A painting robot's floor stand needs cross members that hold its two long sides apart and support its deck. Each one bridges a gap of 469.35 mm between flat steel faces, which belong to 60.3 mm square legs or long rails and stand at ±234.7 mm from the stand's middle plane; the upper members lie directly under the deck. The worst-placed one takes 10 kN at mid-span when the arm crashes into a stop, the air is damp with paint mist, and 1,200 are needed a year.

The member is a short beam, so a closed tube suits it. I take 60.3 mm square S235 tube with a 3 mm wall. Its faces then lie flush with the legs and long rails, which leaves straight seams for welding, and its flat top meets the deck.

Taken as simply supported, it sees 10,000 × 469 / 4 = 1.17 kN m. The section modulus is about 12,100 mm³, so the stress is 97 MPa, against a yield of 235 MPa. The welded ends and the deck lower that further.

Both ends are sawn square at 469.35 mm. There are no holes or notches, so one piece serves every position. The tube is painted with the finished weldment.

The part in CadQuery (millimetres):

```python
"""Short rail."""

import cadquery as cq

INCH = 25.4
STAND_W = 590
TUBE, TUBE_WALL, TUBE_R = 2.375 * INCH, 3, 4.5


def box_tube(w, h, wall, r, length):
    """Along x about the origin, w along y."""
    bore = (
        cq.Workplane("XY")
        .box(length, w - 2 * wall, h - 2 * wall)
        .edges("|X")
        .fillet(r - wall)
    )
    return cq.Workplane("XY").box(length, w, h).edges("|X").fillet(r).cut(bore)


length = STAND_W - 2 * TUBE

result = box_tube(TUBE, TUBE, TUBE_WALL, TUBE_R, length)
```
